This is the float of a moored measuring buoy, built 100 times a year. Heights count down from the flat of its deck, radii from its axis.

- Carry 17 kg plus 50 N of mooring pull, with a light band 60 mm down staying dry. The band is a silicone sleeve 14 mm high and 7 mm thick, and must not slip off. Two 1.5 mm cords inside it, each tied round the hull with 150 N, hold it.
- Stay under 650 mm wide.
- Leave a central opening for a 140 mm tube and for cables out to radius 95.
- Seat a plate on top and a flange 254 mm down. Four rods at radius 115 on the diagonals, in 10 mm polyethylene tubes, press them together with 400 N each.
- Take four upright eye rods at radius 251 on the diagonals, in 14 mm polyethylene tubes, with flat seats for 34 x 22 mm pads 34 and 106 mm down.
- Take the light's lead from the band to the central opening in an 8 mm polyethylene tube, 60 mm down at 258° round the axis.
- Allow filling with foam, by holes that welded plugs then close. The plugs' 22 mm flanges lie in the plate's windows, which are 28 mm wide.
- Withstand sun, frost and a 480 N snatch.

A large hollow shape at 100 a year suits rotational moulding: one simple mould, HDPE, 5 mm wall. HDPE also welds to the polyethylene tubes.

At 560 mm diameter the hull encloses about 42 litres against the 22 kg it carries. The sides are upright for 112 mm. A cone at 42° from upright follows, since straight sides would float on a shallow strip and hold the load high.

The light band sits in a groove 3 mm deep, which keeps its cords just below the hull's skin, and the mould parts there, so the band covers the seam. The central opening is narrowest at that level, 98 mm in radius, and widens by 1° both ways, so both mould halves draw there; the groove's 3 mm come free as the HDPE shrinks.

Four round scallops above and four slots below, 28 mm wide and open downward, give the eye pads their flat seats. The slots are up to 102 mm deep, and with parallel sides the shrinking HDPE would grip the mould's ribs. So each side has 1° of draft, which widens the slot from 28 mm at the seat to about 32 mm at its deepest.

Holes for the tubes are drilled afterwards, with a 3 mm bevel that the weld fills. The lead's tube has a bevel of only 1.6 mm in the groove, and a fillet weld without a bevel in the central opening. Two 14 mm holes in the deck let foam in and air out.

The part in CadQuery (millimetres):

```python
"""Hull."""

import math
import cadquery as cq

CORNERS = (45, 135, 225, 315)
HULL_R = 280
HULL_WALL = 5
HULL_EDGE, SLOT_RIM, MELT_R = 4, 2.5, 1.8
ROOM_RIM = 1  # the slots' rims inside the wall; smaller than MELT_R, to run on round the room's chine
FLAT_R = 130
RIM_Z = -38
CHINE_Z = -150
CONE_ANGLE = 42
BILGE_Z = -247  # lower end of the cone
BOTTOM_Z = -254  # seat of the keel flange
MOONPOOL_R = 98  # central opening
MOONPOOL_DRAFT = 1
BAND_Z = -60
BAND_H = 14
BAND_DEPTH = 3
SCALLOP_R, SCALLOP_AT, SCALLOP_Z = 68, 248, -34
SLOT_W, SLOT_BACK, SLOT_Z, SLOT_EDGE = 28, 228, -106, 3
SLOT_DRAFT = 1  # of each side; the back comes free as the hull shrinks
FILL_D, FILL_AT, FILL_ANGLES = 14, 114, (27, 207)  # foam inlet and vent, under the ends of two windows of the deck plate
CONDUIT_D = 8
CONDUIT_ANGLE = 258
CONDUIT_SINK = 11.5
WELD_PLAY = 0.25
WELD_BEVEL = 3  # a groove of 45 degrees round each end of a sleeve takes the welding rod; under the eye pads it is dressed flush
EYE_AT = 251
SLEEVE_D = 14
TIE_AT = 115
TIE_SLEEVE_D = 10
FLIP = cq.Location((0, 0, 0), (1, 0, 0), 180)
OUTWARD = cq.Location((0, 0, 0), (0, 1, 0), 90)


def tan(degrees):
    return math.tan(math.radians(degrees))


def around(angles, place):
    """One place, repeated at angles about the buoy's axis."""
    return [cq.Location((0, 0, 0), (0, 0, 1), a) * place for a in angles]


def copies(part, places):
    """The part, repeated at the places."""
    return cq.Compound.makeCompound([part.val().moved(p) for p in places])


def sharp_edges(part, where):
    """The edges at which two faces meet at an angle, among those whose middle is where."""
    edges = []
    for edge in part.Edges():
        middle = edge.positionAt(0.5)
        if where(middle):
            n = [face.normalAt(middle) for face in edge.ancestors(part, "Face").Faces()]
            if len(n) == 2 and math.degrees(n[0].getAngle(n[1])) > 20:
                edges.append(edge)
    return edges


def hull_body(wall=0):
    """The float's skin, or with a wall the room inside it."""
    bilge_r = HULL_R - (CHINE_Z - BILGE_Z) * tan(CONE_ANGLE)
    scallop = (
        cq.Workplane("XY")
        .circle(SCALLOP_R + wall)
        .extrude(-2 * SCALLOP_Z)
        .faces("<Z")
        .edges()
        .fillet(SLOT_EDGE + wall)
    )

    length, top = 2 * (HULL_R - SLOT_BACK + wall), SLOT_W / 2 + wall
    foot = top - BOTTOM_Z * tan(SLOT_DRAFT)
    slot = (
        cq.Workplane("YZ")
        .workplane(offset=-length / 2)  # widens downward, to leave the mould
        .polyline([(-foot, BOTTOM_Z), (foot, BOTTOM_Z), (top, 0), (-top, 0)])
        .close()
        .extrude(length)
        .edges()
        .fillet(SLOT_EDGE + wall)
    )

    band_r, band_h = HULL_R - BAND_DEPTH, BAND_H + wall / 8
    section = cq.Wire.makePolygon(
        [
            (MOONPOOL_R, BAND_Z),
            (MOONPOOL_R + (BAND_Z - BOTTOM_Z) * tan(MOONPOOL_DRAFT), BOTTOM_Z),
            (FLAT_R, BOTTOM_Z),
            (bilge_r, BILGE_Z),
            (HULL_R, CHINE_Z),
            (HULL_R, BAND_Z - band_h / 2),
            (band_r, BAND_Z - band_h / 2),
            (band_r, BAND_Z + band_h / 2),
            (HULL_R, BAND_Z + band_h / 2),
            (HULL_R, RIM_Z),
            (FLAT_R, 0),
            (MOONPOOL_R - BAND_Z * tan(MOONPOOL_DRAFT), 0),
        ],
        close=True,
    )
    section = section.fillet2D(1, [v for v in section.Vertices() if abs(v.X - band_r) < 0.01])
    section = section.fillet2D(
        HULL_EDGE,
        [v for v in section.Vertices() if abs(v.X - FLAT_R) > 1 and abs(v.Y - BAND_Z) > BAND_H],
    )
    if wall:  # the melt rounds the corners of the room
        section = section.offset2D(-wall - MELT_R, "arc")[0]
        section = section.offset2D(MELT_R, "arc")[0]

    body = (
        cq.Workplane("XZ")
        .placeSketch(cq.Sketch().face(section))
        .revolve(360, (0, 0, 0), (0, 1, 0))
        .cut(copies(slot, around(CORNERS, cq.Location((HULL_R, 0, SLOT_Z + wall)))))
    )
    rims = sharp_edges(
        body.val(),
        lambda p: p.z < SLOT_Z + wall + 1 and math.hypot(p.x, p.y) > SLOT_BACK - 2 * HULL_WALL,
    )
    body = body.newObject(rims).fillet(ROOM_RIM if wall else SLOT_RIM)
    return body.cut(copies(scallop, around(CORNERS, cq.Location((SCALLOP_AT, 0, SCALLOP_Z - wall)))))


def hull_holes():
    """What is drilled into the moulding: (place on the skin with z outward, diameter, depth, countersink)."""
    through = HULL_WALL + 4
    lead = cq.Location((0, 0, 0), (0, 0, 1), CONDUIT_ANGLE)
    holes = []
    for d, r, top, bottom in ((SLEEVE_D, EYE_AT, SCALLOP_Z, SLOT_Z), (TIE_SLEEVE_D, TIE_AT, 0, BOTTOM_Z)):
        for end in (cq.Location((r, 0, top)), cq.Location((r, 0, bottom)) * FLIP):
            holes += [(p, d + WELD_PLAY, through, d + 2 * WELD_BEVEL) for p in around(CORNERS, end)]
    holes += [(p, FILL_D, through, None) for p in around(FILL_ANGLES, cq.Location((FILL_AT, 0, 0)))]
    holes += [
        (lead * cq.Location((HULL_R - BAND_DEPTH, 0, BAND_Z)) * OUTWARD, CONDUIT_D + WELD_PLAY, through, CONDUIT_SINK),
        (lead * cq.Location((MOONPOOL_R - 1, 0, BAND_Z)) * OUTWARD * FLIP, CONDUIT_D + WELD_PLAY, through, None),
    ]
    return holes


def drilled(d, depth, sink):
    """A hole and its countersink, if it has one, as a solid to cut away."""
    mouth = [(d / 2, (d - sink) / 2), (sink / 2 + 0.1, 0.1)] if sink else [(d / 2, 0.1)]
    return (
        cq.Workplane("XZ")
        .polyline([(0, 0.1), (0, -depth), (d / 2, -depth), *mouth])
        .close()
        .revolve(360, (0, 0, 0), (0, 1, 0))
    )


skin, room = hull_body(), hull_body(HULL_WALL)
drills = [drilled(*sizes).val().moved(place) for place, *sizes in hull_holes()]

result = skin.cut(room).cut(cq.Compound.makeCompound(drills))
```
